At each end of a motor's stator, the last coil stands close to an earthed steel sheet and needs an insulating layer between them, 6,000 a year in all. The side of the coil and its plastic former measures 20.6 × 57.2 mm: the edges of the former's two flanges run its full height, and the winding between them lies flush with them over 47 mm of it. The sheet leans away from this side, so that the gap grows from 0.32 mm at one long edge to 0.99 mm at the other. The coil works at 48 V and is switched off at 120 °C, the layer must stay in place while the stator slides into its housing, and resin is cast round it afterwards.

The narrow edge of the gap decides the thickness. Self-adhesive polyester film of 0.19 mm leaves 0.13 mm there for resin and for small errors of the sheet. It is ample insulation for 48 V, and polyester film stands 120 °C.

Resin alone might also insulate, but nothing would stop a displaced wire from touching the sheet before it is poured. The film does that from the start, and its adhesive holds it while the stator goes in.

The liner covers the whole side, 20.6 × 57.2 mm, so no wire at the edge of the winding is left bare toward the sheet. Its corners are rounded by 0.5 mm, which makes them less ready to lift. A steel-rule die cuts it from the roll.

The model, in CadQuery:

```python
"""End liner. Self-adhesive film on the outer side of each end coil, which parts it from the earthed steel sheet."""

import cadquery as cq

CORE_Z = 33
CORE_H, STACK_PLAY = 45, 0.4  # the coated sheets are stacked to this height within half a sheet, soaked in adhesive and cured in a press
FORMER_WALL = 0.8
FORMER_LENGTH = 20.6
WIRE_D = 0.55
LAYERS = 4
LINER_T = 0.19
WINDING_BOARD_Z = 86.4
CORE_MID = CORE_Z + CORE_H / 2
WINDING_T = LAYERS * WIRE_D
FORMER_TUBE_H = CORE_H + 2 * (STACK_PLAY + FORMER_WALL) + 0.4
COIL_H = FORMER_TUBE_H + 2 * WINDING_T
FORMER_LOW, FORMER_HIGH = CORE_MID - COIL_H / 2 - 0.3, WINDING_BOARD_Z - 0.1  # up to the board's copper

liner = (
    cq.Workplane("XY")
    .rect(FORMER_LENGTH, FORMER_HIGH - FORMER_LOW)
    .extrude(LINER_T)
    .edges("|Z")
    .fillet(0.5)
)

result = liner
```
